This cover closes a ceiling fan's motor from below, turns with it and carries the blades. Datum: its outer face at 58 mm radius; up is into the motor.

- Blades: floors bear on it from 58 to 79 mm radius, rising outward by 1.2 degrees. Nine M5 screws at 70 mm radius: −30, 0, 30 degrees, and again 120 and 240 degrees on.
- Rotor ring: 153 mm outside, lower face at +16. Four M5 screws from above, 70 mm radius, at 15, 105, 195 and 285 degrees. Its air gap to the fixed stator is 0.35 mm.
- Bearing: 40 × 12 mm, underside at −3.5, on a 1.5 mm wave washer; it must slide.
- Fixed: windings from 34 to 62 mm radius, down to +5; a plate of 38 mm radius at −10; a 16.8 mm shaft. Keep 2 mm clear.

Loads: 10 N down at 650 mm radius, 1.5 N m. About 37 W of heat inside. 30,000 a year.

Thirteen screw bosses, a bearing pocket and vents in one piece point to die-cast aluminium, A380, at this volume. The 3 mm floor leaves 2 mm to the windings, and the hub ends at −8, 2 mm above the fixed plate.

The air gap rules the machining. The rotor's seat is bored to 153.03 mm and the bearing's to 40.02 mm, both in one chucking, so their radial play adds up to 0.025 mm against a gap of 0.35. The bearing's 0.02 mm of play also lets it slide on its washer.

The bosses stand outside the windings and rise to +16, where the rotor rests on them. Blade and motor screws get holes of their own, tapped M5 over the full height. The outer face is coned by 1.2 degrees from 58 mm radius, so that the blades' floors lie flat on it.

Six 16 mm vents at 42 mm radius open 12 cm² under the windings.

CAD program (FreeCAD, mm):

```python
"""Lower motor cover."""

from math import cos, radians, sin, tan
import FreeCAD as App
import Part
from FreeCAD import Vector

ROTOR_D = 153
BEARING_D = 40
BEARING_W = 12
ROOT_INNER_R = 58
ROOT_SLOPE = tan(radians(1.2))
SHOULDER, RIM, BEARING_FLOOR, HUB_END = 16, 22, -5, -8  # heights in a cover
SLIDING_SEAT = BEARING_D + 0.02
ROTOR_SEAT = ROTOR_D + 0.03
COVER_R, BOLT_R, TIE_ANGLES = 79, 70, (15, 105, 195, 285)
VENT_R, VENT_D = 42, 16
BLADE_ANGLES, ROOT_SCREW_ANGLES = (0, 120, 240), (-30, 0, 30)
BLADE_SCREW_ANGLES = [blade + screw for blade in BLADE_ANGLES for screw in ROOT_SCREW_ANGLES]
LOWER_BOSSES = [*TIE_ANGLES, *BLADE_SCREW_ANGLES]
Z_AXIS = Vector(0, 0, 1)


def polar(r, angle):
    return Vector(r * cos(radians(angle)), r * sin(radians(angle)), 0)


def circle(r, angles):
    return [polar(r, angle) for angle in angles]


def turned(points):
    """A body of revolution through (radius, height) or (radius, height, corner radius)."""
    outline = [Vector(point[0], 0, point[1]) for point in points]
    outline.append(outline[0])
    edges = []
    start = outline[0]
    for i, point in enumerate(points[1:], 1):
        vertex = outline[i]
        if len(point) == 2:
            edges.append(Part.LineSegment(start, vertex).toShape())
            start = vertex
            continue
        corner = point[2]
        back = (outline[i - 1] - vertex).normalize()
        ahead = (outline[i + 1] - vertex).normalize()
        half = back.getAngle(ahead) / 2
        arc_start = vertex + back * (corner / tan(half))
        arc_mid = vertex + (back + ahead).normalize() * (corner / sin(half) - corner)
        arc_end = vertex + ahead * (corner / tan(half))
        edges.append(Part.LineSegment(start, arc_start).toShape())
        edges.append(Part.Arc(arc_start, arc_mid, arc_end).toShape())
        start = arc_end
    edges.append(Part.LineSegment(start, outline[0]).toShape())
    return Part.Face(Part.Wire(edges)).revolve(Vector(0, 0, 0), Z_AXIS, 360)


def cover_face(slope):
    """The cover's outer face, from the hub to the wall."""
    return [(23.8, 0, 1.5), (ROOT_INNER_R, 0), (COVER_R, (COVER_R - ROOT_INNER_R) * slope, 1)]


def tapered_slot(center, length, width, height, taper):
    """An upright slot along X that narrows towards its top."""
    x, y, z = center
    reach = (length - width) / 2
    r = width / 2
    top_r = r - height * tan(radians(taper))
    section = Part.makePolygon([
        Vector(x - reach, y - r, z),
        Vector(x - reach, y + r, z),
        Vector(x - reach, y + top_r, z + height),
        Vector(x - reach, y - top_r, z + height),
        Vector(x - reach, y - r, z),
    ])
    middle = Part.Face(section).extrude(Vector(2 * reach, 0, 0))
    ends = []
    for side, turn in ((-reach, 90), (reach, -90)):
        base = Vector(x + side, y, z)
        ends.append(Part.makeCone(r, top_r, height, base, Z_AXIS, 180).rotated(base, Z_AXIS, turn))
    return middle.multiFuse(ends).removeSplitter()


def cover_casting(boss_angles, slope):
    hub_top = BEARING_FLOOR + BEARING_W
    casting = turned([(14, HUB_END), (23.4, HUB_END, 1.5), *cover_face(slope), (COVER_R + 0.8, RIM), (76, RIM), (75, 3, 1.5), (24.2, 3, 1.5), (23.9, hub_top),
                      (19.7, hub_top), (19.2, BEARING_FLOOR + 0.4, 0.8), (14.3, BEARING_FLOOR + 0.4)])
    boss = tapered_slot(Vector(BOLT_R + 1.5, 0, 2), 14, 11.5, SHOULDER - 1.5, 2)
    casting = casting.multiFuse([boss.rotated(Vector(0, 0, 0), Z_AXIS, angle) for angle in boss_angles])
    vents = [Part.makeCone(VENT_D / 2, VENT_D / 2 + 0.3, 3, point) for point in circle(VENT_R, range(0, 360, 60))]
    return casting.cut(vents)


boss_angles = LOWER_BOSSES
slope = ROOT_SLOPE
bearing_seat = SLIDING_SEAT
hole = 5

cover = cover_casting(boss_angles, slope)
for d, z in ((ROTOR_SEAT, SHOULDER), (bearing_seat, BEARING_FLOOR)):
    cover = cover.cut(Part.makeCylinder(d / 2, RIM, Vector(0, 0, z)))
cover = cover.cut([Part.makeCylinder(hole / 2, RIM, point) for point in circle(BOLT_R, boss_angles)])

result = cover.removeSplitter()
Part.show(result)
```
